Three 60 mm servo motors of 1.9 kg each hang behind a robot's elbow, and one part must carry them on the housing's flat rear face, which may be drilled as needed. Take the forearm's axis as datum, y sideways and z up. One motor sits on the axis, with a 50 mm pilot 3 mm high and four screws on a 70 mm circle. The others drive belts from (33, 80.5) and (−33, 81). Their slotted plates shift by 2 mm either way, and each takes three M5 screws at (±14, 40) and (0, −39) from its motor. Their 42 mm pulleys must pass through. A 30 × 42 × 7 bearing for a driven pulley sits on the axis at the front. Belts pull with up to 90 N above their tension. At one side the housing leaves 68 mm above z 41, narrowing to 35.5 below z −9, and the face ends at a ledge at z −49. It is open for the belts within a line drawn round three circles, of radius 31 on the axis and 26 at (±33, 83). 500 a year.

The bearing and the axial motor must share one axis, so I bore both seats in one plate. At 14 mm thick it takes the 3.5 mm pilot seat behind and the 7 mm bearing seat in front, and leaves a 3.5 mm shoulder between them. A casting would need the same machining, so I mill the plate from 6061.

Two 50 mm holes let the 42 mm pulleys through. With 2 mm of shift either way they still clear by 2 mm.

Six M5 screws hold the plate and two 5 mm dowels, 165 mm apart, place it. The screw heads sink 5.5 mm, because the motors' plates slide over four of them. All motor threads go right through. Two M3 threads beside the bearing take washers that lap its outer ring.

The outline is 134 mm wide round the upper motors and narrows to 70 below, which follows the room in the housing.

The model, in OpenSCAD:

```openscad
// Motor frame: x and y here are the brief's y and z, and z runs forward from the plate's rear face.

$fn = 96;
eps = 0.01;

CLEAR_M5 = 5.5;
BELT_PITCH = 5;

// Bearing 6806
BEARING_OD = 42;
BEARING_WIDTH = 7;

// 60 mm motor
MOTOR_PILOT = 50;
MOTOR_PILOT_H = 3;
MOTOR_PCD = 70;

// Belts: teeth, driven, driver
BELT_J4 = [65, 36, 24];
BELT_J5 = [59, 24, 24];

function bolt_circle(d, count, start = 0) =
    [for (k = [0 : count - 1]) let (a = start + 360 * k / count) d / 2 * [cos(a), sin(a)]];

function both_sides(points) = [for (p = points, side = [-1, 1]) [side * p.x, p.y]];

function pitch_radius(teeth) = teeth * BELT_PITCH / (2 * PI);

function belt_centres(belt) =
    let (free = BELT_PITCH * (belt[0] - (belt[1] + belt[2]) / 2))
    (free + sqrt(pow(free, 2) - 8 * pow(pitch_radius(belt[1]) - pitch_radius(belt[2]), 2))) / 4;

FRAME_BOLTS = both_sides([[28, -37], [58, 47], [59, 124]]);
FRAME_DOWELS = [[0, -41], [0, 124]];
FRAME_T = 14;
WRIST_MOTOR_Y = 33;
J4_MOTOR_AT = [WRIST_MOTOR_Y, sqrt(pow(belt_centres(BELT_J4), 2) - pow(WRIST_MOTOR_Y, 2))];
J5_MOTOR_AT = [-WRIST_MOTOR_Y, sqrt(pow(belt_centres(BELT_J5), 2) - pow(WRIST_MOTOR_Y, 2))];
TENSION_SLOTS = [[-14, 40], [14, 40], [0, -39]];
// x, y, corner radius
FRAME_OUTLINE = [
    [-35, -47, 8], [35, -47, 8], [35, -8, 12], [67, 42, 10],
    [67, 134, 10], [-67, 134, 10], [-67, 42, 10], [-35, -8, 12]
];

function unit(v) = v / norm(v);
function xy(p) = [p.x, p.y];

// The points of the arc that rounds corner p, between its neighbours
function corner_arc(before, p, after, r, steps = 24) =
    let (
        a = unit(p - before),
        b = unit(after - p),
        turn = atan2(cross(a, b), a * b),
        side = sign(turn),
        centre = p - a * r * tan(abs(turn) / 2) + side * r * [-a.y, a.x],
        start = atan2(a.y, a.x) - 90 * side
    )
    [for (i = [0 : steps]) let (t = start + turn * i / steps) centre + r * [cos(t), sin(t)]];

module outline(corners) {
    n = len(corners);
    polygon([
        for (k = [0 : n - 1])
            each corner_arc(xy(corners[(k + n - 1) % n]), xy(corners[k]),
                            xy(corners[(k + 1) % n]), corners[k][2])
    ]);
}

module front() {
    translate([0, 0, FRAME_T]) children();
}

module rear() {
    mirror([0, 0, 1]) children();
}

// Holes that go down from z = 0
module drilled(points, d, depth) {
    for (p = points)
        translate([p.x, p.y, -depth])
            cylinder(h = depth + eps, d = d);
}

// A round seat, depth below z = 0, with a lead-in chamfer
module bored(d, depth, lead) {
    drilled([[0, 0]], d, depth);
    translate([0, 0, -lead])
        cylinder(h = lead + eps, r1 = d / 2, r2 = d / 2 + lead + eps);
}

difference() {
    linear_extrude(FRAME_T) outline(FRAME_OUTLINE);

    front() {
        bored(BEARING_OD, BEARING_WIDTH, lead = 0.5);
        drilled([[0, 0]], 38, FRAME_T + 1);
        drilled([J4_MOTOR_AT, J5_MOTOR_AT], 50, FRAME_T + 1);
        drilled(FRAME_DOWELS, 5.02, FRAME_T + 1);

        // for the washers that lap the bearing's outer ring
        drilled(bolt_circle(48, 2, 24), 3, 6);
        drilled(bolt_circle(48, 2, 24), 2.5, 7.25);
    }

    rear() {
        bored(MOTOR_PILOT, MOTOR_PILOT_H + 0.5, lead = 0.5);

        // Frame screws, counterbored
        drilled(FRAME_BOLTS, CLEAR_M5, FRAME_T + 1);
        drilled(FRAME_BOLTS, 10, 5.5);

        // M5 threads for the belt tensioners and the J6 motor
        drilled([for (m = [J4_MOTOR_AT, J5_MOTOR_AT], s = TENSION_SLOTS) m + s], 5, FRAME_T + 1);
        drilled(bolt_circle(MOTOR_PCD, 4, 45), 5, FRAME_T + 1);
    }
}
```
